Background: a robot arm's hollow base is open underneath. This part closes the opening and anchors the cable harness, which twists by 170° each way above it.

- Opening: 224 mm across, in the middle of a round recess 253 mm across
- The recess's seat lies 8 mm above the floor that the base stands on; nothing may touch that floor
- A gasket, 0.8 mm thick when pressed, lies on the seat
- Six M4 threads in the seat on a 238 mm circle, the first 30° from the x axis
- A harness clamp stands on the inner face. Its two M4 screws are at x = 58, y = ±22 mm from the centre, and their heads are inside
- Coolant mist and wet floors; IP54
- 400 a year

The part is a lid that must also hold two threads, with only 8 mm of height between its seat and the floor. A flat steel disc does both. It is laser-cut from S235, so 400 a year need no tool, then tapped and painted against wet floors.

The diameter is 252 mm, which leaves 0.5 mm all round in the recess. Thickness is a matter of height: 0.8 mm of gasket, 4 mm of plate and 2.2 mm of low button head make 7.0 mm, so the heads stay 1 mm off the floor. A 6 mm plate would put them 1 mm below it.

Four millimetres also gives the clamp's M4 screws 4 / 0.7 = 5.7 turns of thread, so no nuts are needed under the plate, where only 3.2 mm is left. These two holes go right through, and thread locker has to close them. The six edge holes are 4.5 mm.

The part in CadQuery (millimetres):

```python
"""Floor plate."""

import cadquery as cq

CLEARANCE = {3: 3.4, 4: 4.5, 5: 5.5, 6: 6.6, 8: 9, 12: 14}
FLOOR_PLATE_D = 252
FLOOR_PLATE_T = 4
FLOOR_PCD = 238
CLAMP = (30, 16, 12, 1, 44)  # inside width, height, length, sheet, screw spacing
CLAMP_X = 58  # on the floor plate
CLAMP_HOLES = [(CLAMP_X, side * CLAMP[4] / 2) for side in (-1, 1)]

result = (
    cq.Workplane("XY")
    .circle(FLOOR_PLATE_D / 2)
    .extrude(FLOOR_PLATE_T)
    .faces(">Z")
    .workplane(origin=(0, 0, 0))
    .polarArray(FLOOR_PCD / 2, 30, 360, 6)
    .hole(CLEARANCE[4])
    .faces(">Z")
    .workplane(origin=(0, 0, 0))
    .pushPoints(CLAMP_HOLES)
    .hole(4)  # the thread at its major diameter
)
```
